- Outer body and rotor chamber of a benchtop centrifuge; it covers mains parts, so a spill must stay on top.
- Datum: rotor axis, z up from the bench, x to the front.
- Rotor: 141 mm across, lowest point z 78.5, hollow underneath up to z 98. Keep 3 mm clear.
- Motor: 31 mm neck up to z 92. A sponge ring, 46 mm across and 6 mm thick, lies on its shoulder at z 87.7 and needs squeezing by about a third.
- Steel guard ring outside the chamber: inner radius 82, z 72 to 104.
- Lid striker, 8 mm thick, dips through the deck (z 108) on an arc whose middle lies at (71.4, -59).
- Hinge knuckles, 7 mm wide and 10 mm across, turn at x -88, y ±47.5, z 111.75.
- M4 screws from a base plate (top z 15) at (145, ±62); two rear ears at (-65, ±84), tops at z 97.
- Hinge bracket, 103 mm wide, front face at x -90.1. A sponge gasket on it, 7 mm high and 3 mm thick, centred at z 100, needs squeezing to 2 mm. The rear panel, 190 mm wide, stands against the same face from within.
- Keypad plate, 2.5 mm thick and up to 108 mm wide, glued into the front. Its outer face slopes by 53° through (90.5, 0, 127.5); a display board 88 mm wide sits behind it.
- 100 N hand load through the lid; 70 % ethanol; 4,000 a year.

Spills decide the shape: chamber, deck and outer body are one moulding, so the only joint in the chamber is the motor hole. PC-ABS V0 is flame retardant, which the mains parts beneath call for, and 4,000 a year carries the tool.

- The bowl's wall slopes by 3° for release. Its floor round the motor lies at z 94, 4 mm under the rotor's hollow.
- Walls are 2.5 mm, also in the front body's sides just ahead of the curved steps. An inside kept clear of undercuts would leave nearly 6 mm there, which cools about five times as slowly and sinks on a face in view. So the inside follows each step, and a lifter on each side of the tool shapes and frees this hollow, about 3 mm deep.
- The floor's underside at z 91.5 leaves the sponge 3.8 of its 6 mm, a 37 % squeeze, or 25 % once the motor's dampers have settled. The 40 mm hole leaves it a 3 mm land.
- The 11 mm striker hole has a collar 1 mm high that turns liquid aside.
- Closed wells under the knuckles give them room and keep the deck shut there.
- Front bosses, 9 mm with a 5 mm bore, take M4 inserts. The rear ones, 7 mm with 2.8 mm pilots, take thread-forming screws.

The part in CadQuery (millimetres):

```python
"""Housing."""

import cadquery as cq
from math import cos, radians, sin, tan

WALL, BLEND, SPAN = 2.5, 1.2, 110
EDGE = ((-105, 147.5), (-60, 150), (-14, 147), (31, 138), (74, 116.5), (105, 85), (125, 49), (142, 0))
CROWN = ((-105, 175.5), (-60, 176.5), (-8, 174.5), (44, 164.5), (99.5, 136.5), (129, 99), (150, 54), (172.5, 0))
HEM, NOSE_HALF, NOSE_LEAN = 10, 106, 2  # the nose's lower edge, its half width there, the lean of its sides
TUB_HALF, TUB_LEAN, TUB_BACK, BACK_LEAN = 104, 3, -98, 2.2
SEAM_FOOT = (54.5, 77)
SEAM_KNEE = (77.5, 119.5)
SEAM_SLOPE = 36
STEP_CENTRE, STEP_R = (-77, -63), 189  # the curved step in each side
APRON, SMILE_SLOPE, SMILE_R, SMILE_AT = 2, 27, 620, -85
DECK, DECK_BACK, DECK_FRONT = 108, -85, 79
BOWL = ((77, DECK), (75, 70), (54, 70), (32, 94), (20, 94))
BOWL_RADII = (15, 15, 20)
BOSS_D, PILOT_D, BOSS_END = 7, 2.8, 97  # for 3.5 thread-forming screws
PANEL_SLOPE = 53
PANEL = cq.Plane((90.5, 0, 127.5), (0, 1, 0), (sin(radians(PANEL_SLOPE)), 0, cos(radians(PANEL_SLOPE))))
FILM_TOP = 54
FILM_FOOT = 50.5
FILM_SIDE = -77.5
FILM_LOW = -84
DISPLAY_OUTLINE = ((44, -4.5), (-44, -4.5), (-44, -75), (-20, -80), (20, -80), (44, -75))
FLOOR = 12
PLATE_T = 3
BASE_TOP = FLOOR + PLATE_T
NOSE_SCREWS = ((145, -62), (145, 62))
EAR_SCREWS = ((-65, -84), (-65, 84))
HINGE_X = -88
EYE_D = 4.2
KNUCKLE_Y = 47.5
REAR_X = HINGE_X - EYE_D / 2  # the face between hinge bracket and rear panel
BRACKET_HALF = 51.5
GASKET_Z = 100
GASKET_GAP = 2
WELL, WELL_FLOOR = (15, 11), 106  # a closed well under each knuckle drains to the outside
STRIKER_AT = (71, -59)
LOCK_HOLE, LOCK_HOLE_D, COLLAR = (STRIKER_AT[0] + 0.4, STRIKER_AT[1]), 11, (17, 1)  # centred on the striker's arc; its collar turns spills aside


def slope(degrees):
    return tan(radians(degrees))


def turned(*points):
    """A solid of revolution about z from (radius, height) corners."""
    return cq.Workplane("XZ").polyline(points).close().revolve(360, (0, 0, 0), (0, 1, 0))


def across(*points, half=130):
    """A side outline (x, z), drawn out to both sides."""
    return cq.Workplane("XZ", origin=(0, half, 0)).polyline(points).close().extrude(2 * half)


def trapezoid(width, height, lean):
    """Corners of a trapezoid that stands on the origin, its sides leaning inward."""
    low, high = width / 2, width / 2 - height * slope(lean)
    return [(-low, 0), (low, 0), (high, height), (-high, height)]


def flared(outline, height, lean):
    """An outline on XY, drawn upward with walls that lean outward."""
    foot = outline.val()
    rim = foot.offset2D(height * slope(lean), "intersection")[0].translate(cq.Vector(0, 0, height))
    return cq.Workplane(obj=cq.Solid.makeLoft([foot, rim]))


def boss(d, bore, height, draft=0.6):
    """A cored boss that stands on its free end and widens toward its root."""
    return turned((bore / 2, 0), (d / 2, 0), (d / 2 + height * slope(draft), height), (bore / 2 - (height - 8) * slope(draft), height), (bore / 2, 8))


def skin(grow):
    """All that lies under the outer skin, or under one that stands off it."""
    up = cq.Vector(0, 0, 1)
    sections = []
    for y, points, slant in ((-SPAN, EDGE, 1.12), (0, CROWN, 1), (SPAN, EDGE, 1.12)):
        line = cq.Edge.makeSpline([cq.Vector(*p) for p in points])
        moved = [line.positionAt(k / 12) + up.cross(line.tangentAt(k / 12)) * (grow * slant) for k in range(13)]
        outline = cq.Workplane("XZ").workplane(offset=y).spline(moved).lineTo(moved[0].x, -10).close()
        sections.append(outline.val())
    return cq.Workplane(obj=cq.Solid.makeLoft(sections))


def between_sides(half, lean):
    """The room between two side walls that lean inward from the hem."""
    return (
        cq.Workplane("YZ", origin=(-200, 0, HEM - 10))
        .polyline(trapezoid(2 * (half + 10 * slope(lean)), 190, lean))
        .close()
        .extrude(400)
    )


def hull(grow, inset):
    """The skin between the side walls, blended into them on the outside."""
    part = skin(grow - inset).intersect(between_sides(NOSE_HALF - inset, NOSE_LEAN))
    if not inset:
        part = part.edges().sort(lambda e: e.Length())[-2:].fillet(BLEND)
    return part


def seam_line(shift):
    """Foot, knee and far end of the seam between nose and lid, moved into the nose by shift."""
    up = cq.Vector(0, 0, 1)
    foot, knee = cq.Vector(*SEAM_FOOT), cq.Vector(*SEAM_KNEE)
    side, top = (knee - foot).normalized(), cq.Vector(cos(radians(SEAM_SLOPE)), sin(radians(SEAM_SLOPE)))
    a, b = side.cross(up), top.cross(up)
    knee = knee + (a + b) * (shift / (1 + a.dot(b)))
    return [(p.x, p.y) for p in (foot + a * shift, knee, knee + top * 140)]


def tub(inset):
    """The narrow rear body up to the deck."""
    low, back, corner = FLOOR - 4 * inset, TUB_BACK + inset, DECK_BACK + 0.4 * inset
    part = across((back, low), (106, low), (106, 50), (DECK_FRONT + inset + 2, DECK - inset), (corner, DECK - inset),
                  (back + (DECK - 10 - low) * slope(BACK_LEAN), DECK - 10 - 0.4 * inset))
    return part.intersect(between_sides(TUB_HALF - inset, TUB_LEAN))


def keypad_outline(top):
    outline = (
        cq.Workplane()
        .moveTo(FILM_FOOT, FILM_SIDE)
        .lineTo(FILM_TOP, top)
        .lineTo(-FILM_TOP, top)
        .lineTo(-FILM_FOOT, FILM_SIDE)
        .threePointArc((0, FILM_LOW), (FILM_FOOT, FILM_SIDE))
        .close()
    )
    return outline.val().fillet2D(5, outline.vertices("<Y").vals())


def nose(inset):
    """The wide front body with its keypad recess and the proud apron under the smile."""
    smile = (
        cq.Workplane()
        .cylinder(700, SMILE_R + inset)
        .rotate((0, 0, 0), (0, 1, 0), 90)
        .translate((0, 0, SMILE_R))
        .rotate((0, 0, 0), (0, 1, 0), SMILE_SLOPE)
        .translate(PANEL.toWorldCoords((0, SMILE_AT, 0)))
    )
    apron = hull(APRON, inset).cut(smile)

    top, foot = FILM_TOP + 1 + 0.7 * inset, FILM_FOOT + 0.7 * inset
    recess = flared(cq.Workplane().polyline([(-foot, -100), (foot, -100), (top, 12), (-top, 12)]).close(), 30, 20)
    part = (
        hull(0, inset)
        .cut(recess.val().moved(cq.Location(PANEL) * cq.Location((0, 0, -inset))))
        .union(apron)
    )

    # seat of the keypad plate
    seat = (
        cq.Workplane()
        .newObject(keypad_outline(4).offset2D(0.5 + inset, "intersection"))
        .toPending()
        .extrude(WALL + 0.5)
    )
    part = part.cut(seat.val().moved(cq.Location(PANEL) * cq.Location((0, 0, -WALL - inset))))

    foot, knee, far = seam_line(inset)
    part = part.intersect(across((foot[0], HEM - 2 * inset), (far[0], HEM - 2 * inset), far, knee, foot))

    deck = cq.Workplane().rect(2 * (DECK_FRONT - 10), 199 - 2 * 10).offset2D(10 + inset)
    part = part.cut(flared(deck, 40, 3).translate((0, 0, DECK - inset)))

    # the inside follows the step, whose face slopes by 45 degrees; a lifter on each side frees this undercut
    shift = inset / cos(radians(45))
    for way in (1, -1):
        centre = cq.Vector(STEP_CENTRE[0], way * (TUB_HALF - 6), STEP_CENTRE[1])
        part = part.cut(cq.Solid.makeCone(STEP_R - 6 + shift, STEP_R + 4 + shift, 10, centre, cq.Vector(0, way, 0)))
    return part


def bowl(inset):
    """The hollow of the bowl, or of its underside."""
    points = [(inset, DECK + 10), (inset, BOWL[-1][1]), *BOWL[-2:0:-1], (BOWL[0][0] + 0.5, DECK + 10)]
    outline = cq.Workplane().polyline(points).close().val()
    for corner, radius in zip(BOWL[1:-1], BOWL_RADII):
        outline = outline.fillet2D(radius, cq.NearestToPointSelector(corner).filter(outline.Vertices()))
    if inset:
        outline = outline.offset2D(inset, "intersection")[0]
    return (
        cq.Workplane()
        .newObject([outline])
        .toPending()
        .revolve(360, (0, 0, 0), (0, 1, 0))
        .rotate((0, 0, 0), (1, 0, 0), 90)
    )


def housing_room(inset):
    return tub(inset).union(nose(inset)).cut(bowl(inset))


def knuckle_wells(wall=0):
    """The wells in the deck's rear edge, or these with their walls."""
    well = flared(cq.Workplane().rect(WELL[0] + 2 * wall, WELL[1] + 2 * wall), 8, 3)
    return well.translate((HINGE_X - 1, -KNUCKLE_Y, WELL_FLOOR - wall)).union(
        well.translate((HINGE_X - 1, KNUCKLE_Y, WELL_FLOOR - wall))
    )


def make_housing():
    land = REAR_X + GASKET_GAP

    # the wall that the gasket lies on
    gasket_wall = flared(cq.Workplane().rect(20, 2 * (BRACKET_HALF + 0.5 + WALL)), 12, 1)
    room = (
        housing_room(WALL)
        .cut(gasket_wall.translate((land + WALL - 10, 0, GASKET_Z - 4)))
        .cut(knuckle_wells(WALL))
    )
    for x, y in EAR_SCREWS:
        room = room.cut(boss(BOSS_D, PILOT_D, DECK - BOSS_END).translate((x, y, BOSS_END)))
    for x, y in NOSE_SCREWS:
        room = room.cut(boss(9, 5, 55).translate((x, y, BASE_TOP)))

    part = (
        housing_room(0)
        .cut(room)
        .cut(cq.Workplane(origin=(0, 0, BOWL[-1][1])).cylinder(10, BOWL[-1][0]))
    )

    r = LOCK_HOLE_D / 2
    collar = cq.Solid.makeCone(COLLAR[0] / 2, COLLAR[0] / 2 - COLLAR[1], COLLAR[1], cq.Vector(*LOCK_HOLE, DECK))
    lock_hole = turned((0, -4), (r + 2.5, -4), (r, -1.5), (r, 2), (0, 2))
    part = part.union(collar).cut(lock_hole.translate((*LOCK_HOLE, DECK)))

    # openings for the rear panel and the hinge bracket
    rear = cq.Workplane("YZ", origin=(REAR_X + 0.5, 0, 0)).polyline(trapezoid(178, 88, 2)).close().extrude(-15)
    bracket = (
        cq.Workplane(origin=(land + 15 * slope(1) - 10, 0, GASKET_Z - 15))
        .rect(20, 2 * (BRACKET_HALF + 0.8))
        .extrude(25, taper=1)
    )
    display = cq.Workplane(PANEL).polyline(DISPLAY_OUTLINE).close().offset2D(0.7).extrude(-2 * WALL)
    return part.cut(rear).cut(bracket).cut(knuckle_wells()).cut(display)


result = make_housing()
```
